We need a cover that closes the underside of a robot arm's cast base, where the supply leads lie in a loop. Heights are from the pedestal's top face. The base has a recess of 145 mm diameter up to 4 mm, then a 100 mm bore up to 10 mm. There a ledge 4 mm thick begins, with a 76 mm opening. Three 3.4 mm holes pass through the ledge on a 90 mm circle, the first on the side of the supply socket. M3 × 8 screws fit them from above. An M4 earth screw also sits in the ledge, on an 88 mm circle, 60° counterclockwise from the socket side as seen from above. Its tip stands 0.2 mm out below the ledge. The cover must not touch the pedestal, or the arm would rock on it. It carries only the leads' weight. The place is indoors, with dust and splashes (IP54). Quantity: 500 a year.

The cover has to seat on one face only and stay off the pedestal. It is milled from 6061 in one piece, 9 mm deep, and its lowest face stands 1 mm above the pedestal.

A plug of 99.8 mm enters the 100 mm bore and seats under the ledge. The 115 mm rim below it stays 0.3 mm clear of the recess floor, so the screws pull the plug tight and not the rim. Dry, this joint would let splashes creep in and miss IP54. So a 1 mm bead of liquid gasket goes all round the plug's top face before the cover is screwed on. It lies outside the screw holes and the relief, where at least 2.4 mm of flat is left for it. The screws are drawn tight while it is wet, so that it spreads to a thin film. Whoever opens the cover later scrapes it off and lays a new one.

The screws reach 4 mm below the ledge. The plug has M3 threads 5 mm deep, and they are blind, so no hole leads through to the outside. A sheet cover would have no depth for them.

A tab 40 mm wide runs out toward the socket side. The underside has a shallow slot of 53 × 8 mm, and the top a round relief, 6 mm wide and 2 mm deep, which keeps the plug clear of the earth screw's tip.

CAD program (CadQuery, mm):

```python
"""Bottom cover."""

import cadquery as cq

LEAD_IN = 0.5
PITCH = {2: 0.4, 2.5: 0.45, 3: 0.5, 4: 0.7, 5: 0.8, 6: 1}
RECESS_D, RECESS = 145, 4
COVER_D, COVER_TAB, COVER_T, COVER_MARK, COVER_MARK_AT, COVER_MARK_DEPTH = 115, 40, 3, (53, 8), 35, 1
PLUG_D = 100
PLUG_H = 6
COVER_PCD = 90
COVER_SCREW = (3, 8)
COVER_PLAY = 0.2
COVER_RELIEF = 0.3
COVER_THREAD = 5
EARTH_ANGLE = 60
EARTH_RELIEF = (6, 2)


def blind_thread(body, pcd, count, m, depth):
    """Tapped holes on a bolt circle in the top face, and their tap drill three pitches deeper."""
    for d, deep in ((m, depth), (m - PITCH[m], depth + 3 * PITCH[m])):
        body = (
            body.faces(">Z")
            .workplane(origin=(0, 0, 0))
            .polarArray(pcd / 2, 0, 360, count)
            .hole(d, deep)
        )
    return body


def cover_plate():
    base = cq.Workplane("XY").workplane(offset=RECESS - COVER_T)
    thickness = COVER_T - COVER_RELIEF
    tab = (
        base.center(RECESS_D / 2, 0)
        .rect(RECESS_D, COVER_TAB)
        .extrude(thickness)
        .intersect(base.circle(RECESS_D / 2 - COVER_PLAY).extrude(thickness))
    )
    return (
        base.circle(COVER_D / 2)
        .extrude(thickness)
        .union(tab)
        .edges("|Z")
        .edges("<X")
        .fillet(2)  # cutter's radius
    )


plug = (
    cq.Workplane("XY", origin=(0, 0, RECESS - COVER_RELIEF))
    .circle((PLUG_D - COVER_PLAY) / 2)
    .extrude(PLUG_H + COVER_RELIEF)  # its top face takes a bead of liquid gasket, outside the holes
    .faces(">Z")
    .edges()
    .chamfer(LEAD_IN)
)
mark = (
    cq.Workplane("XY", origin=(COVER_MARK_AT, 0, RECESS - COVER_T))
    .slot2D(*COVER_MARK, angle=90)
    .extrude(COVER_MARK_DEPTH)
)

cover = cover_plate().union(plug).cut(mark)
cover = blind_thread(cover, COVER_PCD, 3, COVER_SCREW[0], COVER_THREAD)
cover = (
    cover.faces(">Z")
    .workplane(origin=(0, 0, 0))
    .polarArray((COVER_PCD - 2) / 2, EARTH_ANGLE, 360, 1)
    .hole(*EARTH_RELIEF)  # room for the earth screw's tip
)

result = cover
```
